- Soft foot on each end of a drone's skids, for concrete, gravel and wet turf.
- Datum: the skid's outer end; distances run inward along it.
- Skid: 16 mm painted tube.
- End cap: a 20 mm flange closes the skid's end and stands against the pad.
- Leg fitting: 20 mm across, its near edge 142 mm in. Neither it nor the end cap may touch flat ground.
- Load: about 360 N on one pad in a hard landing, with 108 N of drag along the skid.
- 800 a year.

Foam gives softness and grip at little weight, and 800 a year carry a simple mould, split lengthwise round a core rod.

The bore is 15 mm for a 16 mm tube, so the pad is stretched on and holds by its own grip. The end cap stops it from creeping off outward. The outside is 25 mm, which holds the 20 mm cap and leg fitting about 2.5 mm off flat ground while the pad is unloaded. In a hard landing a soft foam would let them strike: squeezed by 2.5 mm, the pad bears on a strip 15 mm wide and about 90 mm long, where 360 N make 0.27 MPa, and soft closed-cell foam pushes back with only about 0.1 MPa. So the pad must be moulded in cellular polyurethane of about 0.5 g/cm³, which bears about 1.4 MPa at half its thickness. It gives way by about 1 mm, on a strip 10 mm wide at 0.4 MPa, and leaves about 1.5 mm under cap and fitting. A pad then weighs 16 g. A length of 104 mm spreads the landing load and stays 38 mm clear of the leg fitting.

The outer edges are rounded by 2 mm. Three grooves, 4 mm wide and 1.2 mm deep, run round the pad at 26 mm spacing.

The part in build123d (millimetres):

```python
"""Skid pad. Along z, from its outer end."""

from build123d import *

PAD_D, PAD_L, PAD_BORE, PAD_EDGE, PAD_GROOVES, GROOVE_W, GROOVE_DEPTH = 25, 104, 15, 2, 3, 4, 1.2

with BuildPart() as pad:
    with BuildSketch(Plane.XZ) as half:
        with Locations((PAD_BORE / 2, 0)):
            Rectangle((PAD_D - PAD_BORE) / 2, PAD_L, align=Align.MIN)
        fillet(half.vertices().group_by(Axis.X)[-1], PAD_EDGE)
        with Locations((PAD_D / 2, PAD_L / 2)), GridLocations(0, PAD_L / (PAD_GROOVES + 1), 1, PAD_GROOVES):
            RectangleRounded(2 * GROOVE_DEPTH, GROOVE_W, 1, mode=Mode.SUBTRACT)
    revolve(axis=Axis.Z)

result = pad.part
```
